A servo measures its output angle with a magnetic chip deep in the case, well below the output gear. This part carries the magnet there and turns with the gear. Heights are in mm from the seating face inside the steel gear, up positive.

- Gear: M3 thread through its centre, from 0 to 11.4. The top 6 must stay free for the horn's screw, and water must not get past this part.
- Fixed post round the part: bore 5.0, from -0.4 to -9.9.
- Magnet: disc 3 x 2, magnetised across, lower face at -13.9, glued.
- The magnet's field must not be drawn away from the chip.
- The part is tightened from below and comes out with the gear through the post.
- Motion ±90 degrees, no load beyond tightening. One per servo, 3,000 a year.

Steel would draw the magnet's field away from the chip, so the stem is brass C360, which also cuts freely. It starts as 4 mm hexagon bar. The flats stay on the shank, so an ordinary 4 mm socket tightens it and no spanner flats need milling. Across its corners the hexagon measures 4.62 mm, which turns inside the 5 mm bore with 0.19 mm to spare.

The shank is 13.9 mm long from shoulder to magnet face. Above the shoulder stands a 5 mm threaded end, which leaves the horn screw 6.4 mm. A relief 2.2 mm across and 1.3 mm wide lets the thread run out and the shoulder seat flat. Sealant on this thread locks the stem and shuts the hole against water.

The lower end has a pocket 3.1 mm across and 2 mm deep. It holds the magnet flush, with 0.05 mm of glue all round.

The model, in build123d:

```python
"""Magnet stem, thread up. z = 0 is its lower end, so the gear's seating face lies at z = 13.9 (STEM_SHOULDER).
Z_OUTPUT (underside of the gear's hub) and Z_STEM (the stem's lower end) are heights above the servo's underside."""

from build123d import *

Z_OUTPUT = 30
RECESS_H = 2.7
HORN_THREAD = 3
STEM_AF, STEM_THREAD_L, Z_STEM = 4, 5, 18.8  # stem and magnet pass through the post, so the output gear lifts off with them
STEM_RELIEF_D, STEM_RELIEF_W, STEM_TIP, STEM_END_D = 2.2, 1.3, 0.4, 3.9
MAGNET_D, MAGNET_H, GLUE_GAP = 3, 2, 0.1
STEM_SHOULDER = Z_OUTPUT + RECESS_H - Z_STEM
BASE = (Align.CENTER, Align.CENTER, Align.MIN)


def turned(points):
    """A half section (radius, height) about z."""
    with BuildSketch(Plane.XZ) as section:
        Polygon(*points, align=None)
    return section.sketch


top, thread_r, relief_top, flat = STEM_SHOULDER + STEM_THREAD_L, HORN_THREAD / 2, STEM_SHOULDER + STEM_RELIEF_W, STEM_END_D / 2
with BuildPart() as part:
    with BuildSketch():
        RegularPolygon(STEM_AF / 2, 6, major_radius=False)
    extrude(amount=top)
    revolve(turned([(0, 0), (flat, 0), (flat + 1, 1), (flat + 1, STEM_SHOULDER), (STEM_RELIEF_D / 2, STEM_SHOULDER), (STEM_RELIEF_D / 2, relief_top),
                    (thread_r, relief_top), (thread_r, top - STEM_TIP), (thread_r - STEM_TIP, top), (0, top)]), Axis.Z, mode=Mode.INTERSECT)
    Cylinder((MAGNET_D + GLUE_GAP) / 2, MAGNET_H, align=BASE, mode=Mode.SUBTRACT)

result = part.part
```
